Lower half of a toy quadcopter's hull, 100,000 a year. Datum: floor, midway between rotors; nose toward -y.
- Upper shell: seam at z 21; x ±17.4, y -35.5 to 45.5, 6.6 mm radius shoulders round four 3.3 mm posts to z 17.2, at (±28.7, -28.3) and (±27.3, 33.6), for 1.4 mm screws.
- Arms turn on the posts, undersides z 18, open 42 degrees ahead and 28 behind abeam. Opposite, their rims (radius 5.4, z 22.8 to 24.2) have 45 degree notches 0.6 mm deep. Hold open and folded against 3 mN m but not 60.
- Battery, 22.4 mm wide, enters at the tail: underside z 9, front y -19.3, 1 mm key rib at +x, 8 mm barb 0.9 deep, rear face y 34.7. It needs air.
- Its plug, 9 x 3 mm, ends at z 12.5, y -22.1; keep forces off its board.
- Headlamp: oval 23.6 x 16.2 mm, z 21, back y -29.
- Feet: 10 N upward.
- Motor leads: slack loops in the shoulders, then into the hull through 1.2 mm slots in the upper shell's side walls, at y -21.4 and 26.9, open at the wall's lower edge (z 21.6) and up to z 23. Shut the slots and keep the slack outside.

The shell has to close the hull, guide the battery and act as the spring for four folds, so I mould it in ABS with a 0.9 mm skin, 1 mm in the shoulders. Everything opens toward the seam or straight through the floor.

Under each arm a 5.6 mm boss ends 0.1 mm below the eye. It has a socket for the post and room for the screw's head. Behind the arm, slots free three sides of a 5.2 x 5 x 1.4 mm tab that carries an upright wedge. The wedge is moulded 0.5 mm further in than it can sit in the notch, so it presses all the time and takes up the hinge's slack. A ramp 2.7 mm high at its top leads it past the rim during assembly.

Two rails and a keyway guide the battery. A pocket round the plug takes the push and pull of the contacts and is also the battery's end stop. The belly has a window for the barb and six air slots of 20 x 5 mm. The tab's slot ends are its most stressed place, so their corners are rounded to 0.4 mm.

CAD program (CadQuery, mm):

```python
"""Lower shell."""

import math
import cadquery as cq

ROTOR_X = 45
ROTOR_Y = 43
WALL = 1
SKIN = 0.9
DRAFT = 1.5
RIB_DRAFT = 0.5
PLAY = 0.1
RIB, FIT = 1.2, 0.2  # a rib at its root; the play across a moulded pin, spigot or slide
SPLIT_Z = 21  # the seam between the shells
HULL_W, NOSE_Y, TAIL_Y, NOSE_R, TAIL_R = 34.8, -35.5, 45.5, 15, 10.5
BELLY_Z, BELLY_R = 8, 7
FLOOR_Z = BELLY_Z + SKIN
ENDS = ("front", "rear")
ARM_LENGTH = {"front": 22, "rear": 20}
ARM_ANGLE = {"front": -42, "rear": 28}
FOLD = {"front": 132, "rear": -130}  # folded, the arms lie along the hull
SHOULDER_ANGLE = {"front": -41, "rear": 25}
SHOULDER_SPREAD = {"front": 4, "rear": 1}
WAIST_BLEND = {"front": 14, "rear": 3}
NOSE_BLEND = 3
SHOULDER_R = 6.6
SHOULDER_Z0 = 15
SHOULDER_EDGE_R = 0.8
POST_D = 3.3
POST_Z0 = 17.2
HINGE_BOSS_D = 5.6
HINGE_HEAD_Z = 16.2
TIE_Z = 21.6
DETENT_R, DETENT_T, DETENT_W, DETENT_FLANK, DETENT_Z1, DETENT_LEAD_IN = 0.8, 2, 3.6, 42, 25.5, (1.3, 2.7)  # the tongue's wedge
DETENT_DEPTH = 0.45
DETENT_PRELOAD = 0.5
DETENT_TAB_W, DETENT_TAB_L, DETENT_TAB_T, DETENT_SLOT, DETENT_SLOT_R = 5, 5, 1.4, 1, 0.4
ARM_W = 6.2
ARM_Z0 = 18
ARM_Z1 = 24.2
ARM_SPLIT_Z = 22.8
WINDOW_Z = (ARM_Z0 - 2 * PLAY, ARM_Z1 + 2 * PLAY)
EYE_R = 5.4
BEZEL_A = 11.8
BEZEL_B = 8.1
BEZEL_Y = -29
BEZEL_L = 6.8
CLEAR_D = 1.6
HEAD_ROOM_D = 3.2
LEAD_IN = 0.3
LEAD_SLOT_Y = {"front": -21.4, "rear": 26.9}
FENCE_L = 6
PACK_W = 22.4
PACK_WALL = 0.75
PACK_DRAFT = 1
PACK_Y0 = -19.3
PACK_GAP = 0.2
CELL_T = 8
CELL_SWELL = 0.7
PCM_T = 1
SOCKET_H = 4.4
USB_H = 2.45
PACK_KEY = 1
PACK_Z0 = FLOOR_Z + PLAY
CELL_Z0 = PACK_Z0 + PACK_WALL
LID_Z = CELL_Z0 + CELL_T + CELL_SWELL
PCM_Z = CELL_Z0 + USB_H
CONTACT_Z = PCM_Z + PCM_T + SOCKET_H / 2
LATCH_MARGIN = 0.3
BARB_W, BARB_H, BARB_Y, BARB_LAND, BARB_ANGLE = 8, 0.9, 34.7, 0.8, 15
BARB_L = BARB_LAND + BARB_H / math.tan(math.radians(BARB_ANGLE))
BAY_Y1 = 37.5
RAIL_Y0 = -17
RAIL_Z = 11.4
VENT_W, VENT_L, VENT_PITCH, VENT_Y = 5, 20, (6.4, 24), 4
PLUG_W = 9
PLUG_L = 3
POCKET_Z = 16
BLADE_PITCH = 5
CONTACT_H = 2.4
PLUG_Y = PACK_Y0 - WALL - 3 * PLAY - PLUG_L / 2


def tan(degrees):
    return math.tan(math.radians(degrees))


def polar(x, y, degrees):
    """The point (x, y), turned about the origin."""
    c, s = math.cos(math.radians(degrees)), math.sin(math.radians(degrees))
    return (x * c - y * s, x * s + y * c)


def sense(end):
    """1 where the left arm folds anticlockwise, -1 where it folds clockwise."""
    return 1 if FOLD[end] > 0 else -1


def hinge_at(end, side=1):
    """The fold's axis on the floor, and the angle of the open arm."""
    angle = 90 + side * (ARM_ANGLE[end] - 90)
    dx, dy = polar(ARM_LENGTH[end], 0, angle)
    return (side * ROTOR_X - dx, -sense(end) * ROTOR_Y - dy, 0), angle


def arm_place(end, side=1):
    """The fold's axis on the floor, with x along the open arm."""
    point, angle = hinge_at(end, side)
    return cq.Location(point, (0, 0, angle))


def detent_place(end, side=1):
    """The tip of the unbent detent tongue, straight behind the open arm, with x pointing away from the fold's axis."""
    return arm_place(end, side) * cq.Location((0, 0, 0), (0, 0, 180)) * cq.Location((EYE_R - DETENT_DEPTH - DETENT_PRELOAD, 0, 0))


HINGES = [hinge_at(end, side)[0] for end in ENDS for side in (1, -1)]


def drafted(sketch, z0, z1, angle=DRAFT):
    """The sketch at height z0, drawn up or down to z1 and narrowing on its way."""
    return cq.Workplane("XY", origin=(0, 0, z0)).placeSketch(sketch).extrude(z1 - z0, taper=angle)


def oblong(x0, x1, y0, y1, radius=0):
    plan = cq.Sketch().push([((x0 + x1) / 2, (y0 + y1) / 2)]).rect(abs(x1 - x0), abs(y1 - y0)).reset()
    if radius:
        plan = plan.vertices().fillet(radius).reset()
    return plan


def both_sides(part):
    return part.union(part.mirror("YZ"))


def placed(part, place):
    return cq.Workplane(obj=part.val().moved(place))


def hull_plan(inset=0):
    return (
        oblong(inset - HULL_W / 2, HULL_W / 2 - inset, NOSE_Y + inset, TAIL_Y - inset)
        .vertices("<Y").fillet(NOSE_R - inset).reset()
        .vertices(">Y").fillet(TAIL_R - inset).reset()
    )


def shoulder_plan(end, inset=0):
    """A left shoulder, with the blends that run out inside the hull's wall."""
    radius, spread, reach, sunk = SHOULDER_R - inset, SHOULDER_SPREAD[end], 26, 0.15
    tx, ty = polar(0, radius, -spread)
    root_y = ty + (reach + tx) * tan(spread)
    lug = (
        cq.Sketch()
        .arc((tx, -ty), (radius, 0), (tx, ty))
        .segment((-reach, root_y))
        .segment((-reach, -root_y))
        .close()
        .assemble()
        .reset()
    )
    hinge = hinge_at(end)[0]
    hull = hull_plan(inset + sunk) if end == "front" else oblong(0, HULL_W / 2 - inset - sunk, 0, hinge[1] - SHOULDER_R)
    plan = hull.face(lug.moved(cq.Location(hinge, (0, 0, SHOULDER_ANGLE[end])))).clean().reset()
    # the crotches between the lug and the hull
    waist = (HULL_W / 2, -7.5 if end == "front" else 21.5, 0)
    plan = plan.vertices(cq.selectors.NearestToPointSelector(waist)).fillet(WAIST_BLEND[end] + inset).reset()
    if end == "front":
        nose = (HULL_W / 2 - 1.5, -26, 0)
        plan = plan.vertices(cq.selectors.NearestToPointSelector(nose)).fillet(NOSE_BLEND + inset).reset()
    y0, y1 = (-ROTOR_Y, 1) if end == "front" else (15, ROTOR_Y)
    return plan.face(oblong(HULL_W / 2 - 5, ROTOR_X, y0, y1), mode="i").reset()


def lower_hull(inset=0):
    return drafted(hull_plan(inset), SPLIT_Z, BELLY_Z + inset).faces("<Z").edges().fillet(BELLY_R - inset)


def lower_shoulder(end, inset=0):
    shoulder = drafted(shoulder_plan(end, inset), SPLIT_Z, SHOULDER_Z0 + inset)
    if not inset:
        shoulder = shoulder.faces("<Z").edges().filter(lambda e: e.BoundingBox().xmax > HULL_W / 2).fillet(SHOULDER_EDGE_R)
    return both_sides(shoulder)


def lower_body(inset=0):
    body = lower_hull(inset)
    for end in ENDS:
        body = body.union(lower_shoulder(end, inset))
    return body


def arm_window(end, z):
    """What the arms sweep, from the seam to height z; the windows' ends just clear the arms, which stop against the upper shell."""
    reach, fold = 14, abs(FOLD[end])
    half = ARM_W / 2 + (ARM_SPLIT_Z - SPLIT_Z) * tan(DRAFT)
    fan = cq.Sketch().polygon([
        (0, -half), (reach, -half), polar(reach, 0, fold / 3), polar(reach, 0, fold * 2 / 3),
        polar(reach, half, fold), polar(0, half, fold), (0, -half),
    ])
    window = drafted(fan, SPLIT_Z, z)
    if sense(end) < 0:
        window = window.mirror("XZ")
    return both_sides(placed(window, arm_place(end)))


def nose_opening():
    return (
        cq.Workplane("XZ", origin=(0, BEZEL_Y, SPLIT_Z))
        .ellipse(BEZEL_A + FIT / 2, BEZEL_B + FIT / 2)
        .extrude(3 * BEZEL_L)
    )


def bay_opening():
    """The battery's way in at the tail, with a keyway on the left side only."""
    half = PACK_W / 2 + PACK_GAP
    opening = drafted(oblong(-half, half, PACK_Y0, TAIL_Y + 5), SPLIT_Z, BELLY_Z - 1, PACK_DRAFT)
    keyway = drafted(oblong(0, half + PACK_KEY + PLAY, BAY_Y1, TAIL_Y + 4), SPLIT_Z, LID_Z - PACK_KEY - PACK_GAP, PACK_DRAFT)
    floor = cq.Workplane("XY").placeSketch(oblong(-PACK_W, PACK_W, NOSE_Y, BAY_Y1)).extrude(FLOOR_Z)
    return opening.union(keyway).cut(floor)


def wedge(radius, flank, depth):
    """A nose of this radius at the origin, whose flanks open toward +x at that angle to it."""
    apex = radius - radius / math.sin(math.radians(flank))
    half = (depth - apex) * tan(flank)
    return cq.Sketch().polygon([(apex, 0), (depth, -half), (depth, half), (apex, 0)]).vertices("<X").fillet(radius).reset()


def detent_tongue():
    """A wedge that stands on a springy tab of the shoulder's floor."""
    lean = (ARM_SPLIT_Z - SHOULDER_Z0 - DETENT_TAB_T) * tan(RIB_DRAFT)
    plan = (
        wedge(DETENT_R + lean, DETENT_FLANK, DETENT_T)
        .moved(cq.Location((-lean, 0, 0)))
        .face(oblong(-1, DETENT_T + 1, -DETENT_W / 2, DETENT_W / 2), mode="i")
        .reset()
    )
    dx, dz = DETENT_LEAD_IN
    lead_in = (  # leads it past the eye's rim when the shells close
        cq.Workplane("XZ")
        .polyline([(-dx, DETENT_Z1 - 2 * dz), (dx, DETENT_Z1), (-dx, DETENT_Z1)])
        .close()
        .extrude(DETENT_W, both=True)
    )
    return drafted(plan, SHOULDER_Z0 + DETENT_TAB_T, DETENT_Z1, RIB_DRAFT).cut(lead_in)


def plug_pocket():
    """Locates the battery plug, takes its push and pull off the board, and is the battery's end stop."""
    half_w, half_l = PLUG_W / 2 + PLAY, PLUG_L / 2 + PLAY
    root_z = BELLY_Z + SKIN / 2
    flare = WALL + (POCKET_Z - root_z) * tan(RIB_DRAFT)
    pocket = (
        drafted(oblong(-half_w - flare, half_w + flare, -half_l - flare, half_l + flare), root_z, POCKET_Z, RIB_DRAFT)
        .cut(drafted(oblong(-half_w, half_w, -half_l, half_l), POCKET_Z, BELLY_Z, RIB_DRAFT))
    )
    rim = cq.selectors.BoxSelector(
        (-half_w - 0.2, -half_l - 0.2, POCKET_Z - 0.2), (half_w + 0.2, half_l + 0.2, POCKET_Z + 0.2), boundingbox=True
    )
    pocket = pocket.edges(rim).chamfer(1.5 * LEAD_IN)
    blades = drafted(
        oblong(-BLADE_PITCH / 2 - 0.8, BLADE_PITCH / 2 + 0.8, 0, PLUG_L + WALL), POCKET_Z + 1, CONTACT_Z - CONTACT_H / 2 - LEAD_IN
    )
    return pocket.cut(blades).translate((0, PLUG_Y, 0))


def make_lower_shell():
    rail = drafted(oblong(PACK_W / 2 - 1, PACK_W / 2 + WALL + PLAY, RAIL_Y0, TAIL_Y), BELLY_Z, RAIL_Z, RIB_DRAFT)  # guides the battery from the bay's mouth on
    bezel_rib = drafted(oblong(BEZEL_A - 2.5, HULL_W / 2 + 1, BEZEL_Y + PLAY / 2, BEZEL_Y + RIB + PLAY / 2), BELLY_Z, SPLIT_Z - PLAY, RIB_DRAFT)  # backs the bezel
    fences = [drafted(oblong(HULL_W / 2 - SKIN, HULL_W / 2 + PLAY, y - FENCE_L / 2, y + FENCE_L / 2), SHOULDER_Z0 + SKIN / 2, TIE_Z - PLAY, RIB_DRAFT)
              for y in LEAD_SLOT_Y.values()]  # shut the leads' slots, and keep their slack in the shoulders
    ribs = both_sides(rail.union(bezel_rib)).intersect(lower_body(SKIN / 2))

    half_tab, half_slot = DETENT_TAB_W / 2, DETENT_TAB_W / 2 + DETENT_SLOT
    x0, x1, x2 = -2 * PLAY, DETENT_TAB_L, DETENT_TAB_L + WALL
    pad = (
        cq.Sketch()
        .polygon([(x0, -half_tab), (x1, -half_tab), (x1, -half_slot), (x2, -half_slot),
                  (x2, half_slot), (x1, half_slot), (x1, half_tab), (x0, half_tab), (x0, -half_tab)])
        .vertices(cq.selectors.BoxSelector((x1 - 0.1, -half_tab - 0.1, -1), (x1 + 0.1, half_tab + 0.1, 1)))
        .fillet(DETENT_SLOT_R)
        .reset()
    )
    detent = (
        cq.Workplane("XY", origin=(0, 0, SHOULDER_Z0 + SKIN / 2))
        .placeSketch(pad)
        .extrude(DETENT_TAB_T - SKIN / 2)
        .union(detent_tongue())
    )
    slot = (  # frees the tab on three sides
        cq.Sketch()
        .polygon([(x0 - DETENT_SLOT, -half_slot), (x1, -half_slot), (x1, -half_tab), (x0, -half_tab),
                  (x0, half_tab), (x1, half_tab), (x1, half_slot), (x0 - DETENT_SLOT, half_slot), (x0 - DETENT_SLOT, -half_slot)])
        .vertices(">X")
        .fillet(DETENT_SLOT_R)
        .reset()
    )
    tab_slot = cq.Workplane("XY", origin=(0, 0, SHOULDER_Z0 - 1)).placeSketch(slot).extrude(WALL + 2)
    detents = [detent_place(end, side) for end in ENDS for side in (1, -1)]

    # head room, clearance hole and the socket that locates the post
    head_room = cq.Workplane("XY", origin=(0, 0, SHOULDER_Z0 - 1)).circle(HEAD_ROOM_D / 2).extrude(HINGE_HEAD_Z - SHOULDER_Z0 + 1)
    clearance = cq.Workplane("XY", origin=(0, 0, HINGE_HEAD_Z)).circle(CLEAR_D / 2).extrude(WALL + 1)
    socket = cq.Workplane("XY", origin=(0, 0, POST_Z0)).circle((POST_D + PLAY) / 2).extrude(2)
    hinge_bore = head_room.union(clearance).union(socket)

    shell = lower_body().cut(lower_hull(SKIN))
    for end in ENDS:
        shell = shell.cut(lower_shoulder(end, WALL))
    shell = shell.union(ribs)
    for end in ENDS:
        shell = shell.cut(arm_window(end, WINDOW_Z[0]))
    shell = shell.cut(nose_opening()).cut(bay_opening())
    for place in detents:
        shell = shell.cut(placed(tab_slot, place))
    shell = shell.union(plug_pocket())
    for place in detents:
        shell = shell.union(placed(detent, place))
    for fence in fences:
        shell = shell.union(both_sides(fence))
    bosses = (
        cq.Workplane("XY", origin=(0, 0, SHOULDER_Z0 + SKIN / 2))
        .pushPoints([(x, y) for x, y, _ in HINGES])
        .circle(HINGE_BOSS_D / 2)
        .extrude(ARM_Z0 - PLAY - SHOULDER_Z0 - SKIN / 2)
    )
    shell = shell.union(bosses)
    for hinge in HINGES:
        shell = shell.cut(hinge_bore.translate(hinge))

    # air slots under the cell, and the window that the latch's barb drops into
    vents = (
        cq.Workplane("XY", origin=(0, VENT_Y, BELLY_Z - 1))
        .rarray(*VENT_PITCH, 3, 2)
        .slot2D(VENT_L, VENT_W, 90)
        .extrude(WALL + 2)
    )
    barb_window = (
        cq.Workplane("XY", origin=(0, 0, BELLY_Z - 1))
        .placeSketch(oblong(-BARB_W / 2 - 0.8, BARB_W / 2 + 0.8, BARB_Y - BARB_L - LATCH_MARGIN, BARB_Y + LATCH_MARGIN, 0.5))
        .extrude(WALL + 2)
    )
    return shell.cut(vents).cut(barb_window)


result = make_lower_shell()
```
